Closes one end of a clamped glass tube and joins it to a KF40 vacuum line. Heights run from the plane of four inner stop nuts, outwards along the bore.

- **Line:** KF40 face: 55 mm outside, rim 3, back 15 degrees, recess 41.2 × 2.5, neck 44.5 at most. Face no higher than 33; clamp needs 8 behind it.
- **Rods:** four M6 at 90 degrees on a 63.5 circle, tips at 12.5. Dome nuts outside: 10 across flats, 12 high, entered 6 mm by the rods.
- **Glass:** bore 35; its end stands at height 3.0.
- **Rubber seal:** 48.4 across, needs 0.2 grip all round; squeezed to 3.8 under the glass. Its outer corner is chamfered 0.8.
- **Load:** 2,040 N outwards (seal 1,100, pressure 940), passed to the rods, plus 10 N m bending.
- **Service:** vacuum to 5.2 bar, -10 to 120 °C, water and pump oil.
- **Quantity:** 4,000 a year.

The seal sets the first sizes: a recess 48 mm across and 3.0 + 3.8 = 6.8 mm deep. It is turned with the inner face, because its depth sets the squeeze. A tapered mouth eases the seal in, and the R0.4 corner clears its chamfer.

Rod tips at 12.5 less 6 mm of thread give a 6.5 mm disc. Disc, dome nut and clamp need 26.5 mm, so the face is at 27.5. The hub is 51 mm, which clears the nut corners by 0.48; holes of 6.4 let a rod shift only 0.2.

That leaves a 1.5 mm wall between recess and hub. Its mean stress is 2,040/233 = 9 MPa, plus 4 from bending. Local bending there needs a pressure test.

I use 304 for water and oil, in one piece so that no weld can leak. A stepped forging makes far fewer chips than 74 mm bar. The lathe cuts the 38 mm neck, which dies can't release.

The part in OpenSCAD (millimetres):

```openscad
// End flange.

$fn = 192;

LIP_D = 55;
LIP_RIM = 3;
LIP_ANGLE = 15;
RING_SEAT_D = 41.2;
RING_SEAT_DEPTH = 2.5;
FLANGE_H = 27.5;
DISC_D = 74;
DISC_T = 6.5;
HUB_D = 51;
HUB_TOP = 10.5;
CONE_TOP = 14;
NECK_D = 38;
NECK_FILLET = 1.6;
BORE_D = 35;
GLASS_SEAT_D = 48;
GLASS_SEAT_DEPTH = 6.8;  // +-0.03, turned with the inner face
SEAT_LEAD_IN = 0.8;  // depth of the mouth's chamfer, which eases the seal in
CORNER_R = 0.4;
EDGE_BREAK = 0.3;
LIP_ROOT = FLANGE_H - LIP_RIM - (LIP_D - NECK_D) / 2 * tan(LIP_ANGLE);
ROD_COUNT = 4;
ROD_CIRCLE_D = 63.5;
ROD_HOLE_D = 6.4;  // ISO 273 fine, so that the corners of a dome nut always clear the hub

ARC_STEPS = 12;
eps = 0.01;

// The half section's corners: diameter, height, fillet radius, chamfer length
outline = [
    // disc
    [DISC_D, 0, 0, EDGE_BREAK],
    [DISC_D, DISC_T, 0, EDGE_BREAK],
    // hub
    [HUB_D, DISC_T, CORNER_R, 0],
    [HUB_D, HUB_TOP, 0, 0],
    // neck
    [NECK_D, CONE_TOP, NECK_FILLET, 0],
    [NECK_D, LIP_ROOT, NECK_FILLET, 0],
    // lip
    [LIP_D, FLANGE_H - LIP_RIM, 0, EDGE_BREAK],
    [LIP_D, FLANGE_H, 0, EDGE_BREAK],
    // ring seat
    [RING_SEAT_D, FLANGE_H, 0, EDGE_BREAK],
    [RING_SEAT_D, FLANGE_H - RING_SEAT_DEPTH, CORNER_R, 0],
    // bore
    [BORE_D, FLANGE_H - RING_SEAT_DEPTH, 0, EDGE_BREAK],
    [BORE_D, GLASS_SEAT_DEPTH, 0, EDGE_BREAK],
    // glass seat
    [GLASS_SEAT_D, GLASS_SEAT_DEPTH, CORNER_R, 0],
    [GLASS_SEAT_D, SEAT_LEAD_IN, 0, 0],
    [GLASS_SEAT_D + 2 * EDGE_BREAK, 0, 0, 0],
];

function unit(v) = v / norm(v);
function place(c) = [c[0] / 2, c[1]];

// Arc of radius r tangent to both sides of corner p, which run along u and v
function fillet(p, u, v, r) =
    let (
        half = acos(u * v) / 2,
        centre = p + unit(u + v) * r / sin(half),
        from = p + u * r / tan(half) - centre,
        start = atan2(from[1], from[0]),
        turn = (u[0] * v[1] - u[1] * v[0] > 0 ? -1 : 1) * (180 - 2 * half)
    )
    [for (i = [0 : ARC_STEPS])
        let (a = start + turn * i / ARC_STEPS)
        centre + r * [cos(a), sin(a)]];

function chamfer(p, u, v, length) = [p + u * length, p + v * length];

function corner(i) =
    let (
        n = len(outline),
        c = outline[i],
        p = place(c),
        u = unit(place(outline[(i + n - 1) % n]) - p),
        v = unit(place(outline[(i + 1) % n]) - p)
    )
    c[2] > 0 ? fillet(p, u, v, c[2])
    : c[3] > 0 ? chamfer(p, u, v, c[3])
    : [p];

module section() {
    polygon([for (i = [0 : len(outline) - 1]) each corner(i)]);
}

module countersink() {
    translate([0, 0, -eps])
        cylinder(h = EDGE_BREAK + eps, r1 = ROD_HOLE_D / 2 + EDGE_BREAK + eps, r2 = ROD_HOLE_D / 2);
}

module rod_hole() {
    translate([0, 0, -eps])
        cylinder(h = DISC_T + 2 * eps, d = ROD_HOLE_D);
    countersink();
    translate([0, 0, DISC_T])
        mirror([0, 0, 1])
            countersink();
}

difference() {
    rotate_extrude()
        section();
    for (i = [0 : ROD_COUNT - 1])
        rotate([0, 0, i * 360 / ROD_COUNT])
            translate([ROD_CIRCLE_D / 2, 0, 0])
                rod_hole();
}
```
